Link two moulded handles so that lifting one lifts the other. They lie end to end with a 0.2 mm gap, and both swing about the same axis, 17.9 mm from the link's centre. Each handle has a round root, 6.2 mm in diameter and 17.8 mm long, in line with the other; the link has to sit inside these roots. Their holes will be moulded to suit what you choose, up to 8 mm deep from the facing ends.

In the worst case a hand pulls one handle with 100 N, 32.6 mm from the swing axis, and the other resists. The link must stay in place without a further part and go in by a straight push on the line. 200,000 a year, in a box at -30 to +70 °C.

The link lies off the swing axis, so it works in shear at the gap. If the other handle takes the whole pull, the link carries 100 x 32.6 / 17.9 = 182 N. A 3 mm pin has 7.1 mm², so that is only 26 MPa. The diameter is set by the plastic instead: it leaves a wall of at least 1.5 mm all round in the root.

It is 16 mm long. Two holes of 8 mm and the gap make 16.2, so the pin never bottoms. Ends chamfered by 0.3 mm start it in the holes, where it is a press fit: mould them 2.97 mm across. The program draws the pin plain, but it needs a knurl that stands 0.2 mm over the 3 mm, 3.2 mm across, to bite into the plastic.

Brass C260 doesn't rust and is soft enough to knurl for grip. Pins are cut from wire, then sized and chamfered in one blow, and the knurl is rolled on.

CAD program (FreeCAD, mm):

```python
"""Handle pin."""

import FreeCAD as App
import Part
from FreeCAD import Vector

PIN_D = 3
PIN_L = 16
PIN_CHAMFER = 0.3

pin = Part.makeCylinder(PIN_D / 2, PIN_L, Vector(0, 0, -PIN_L / 2))
rims = [e for e in pin.Edges if isinstance(e.Curve, Part.Circle)]
pin = pin.makeChamfer(PIN_CHAMFER, rims)

result = pin
Part.show(result)
```
